We need 1,200 of these a year: a fixed guide on a vehicle's upright aluminium frame plate, 8 mm thick, which steadies a wheel carrier as it rises and falls 20 mm. The carrier's stainless mast is 8 mm thick, runs 4 to 12 mm in front of the frame's face, and has an upright slot 16 mm wide and 64 mm long that passes over the guide. The guide takes up to 300 N across the slot with little play, must be settable sideways by a few tenths at assembly, and has 28 mm of depth in front of the frame, fixings included.

Stainless sliding on aluminium would gall, so the block is phosphor bronze, greased and milled from flat bar.

It is 15.94 mm wide, which leaves 0.06 mm in the 16 mm slot. Of its 30 mm length, 26 mm between the corner radii bear on the 8 mm mast. That gives 208 mm², so 300 N presses with only 1.4 MPa. In the 64 mm slot the block leaves 34 mm for a 20 mm stroke, 7 mm spare at each end. The height of 13 mm brings it 1 mm past the mast's front, so the mast bears on it over its full thickness.

Two M6 screws, 16 mm apart along the slot, hold it by friction. Their 6.6 mm holes let it shift 0.3 mm each way, so it is tightened once the carrier's wheels stand on a flat plate. The corners of its outline have a 2 mm radius.

The model, in CadQuery:

```python
"""Slide block. Greased; it is screwed tight while the carrier's wheels stand on a flat plate."""

import cadquery as cq

CLEAR = {3: 3.4, 4: 4.5, 5: 5.5, 6: 6.6, 16: 17}
SLIDE_BLOCK = (16, 30, 13)
SLIDE_SCREWS = [(0, -8), (0, 8)]
SLIDE_PLAY = 0.06

width, length, height = SLIDE_BLOCK
slide = (
    cq.Workplane("XY")
    .box(width - SLIDE_PLAY, length, height, centered=(True, True, False))
    .edges("|Z")
    .fillet(2)
    .faces(">Z")
    .workplane(origin=(0, 0, height))
    .pushPoints(SLIDE_SCREWS)
    .hole(CLEAR[6])
)

result = slide
```
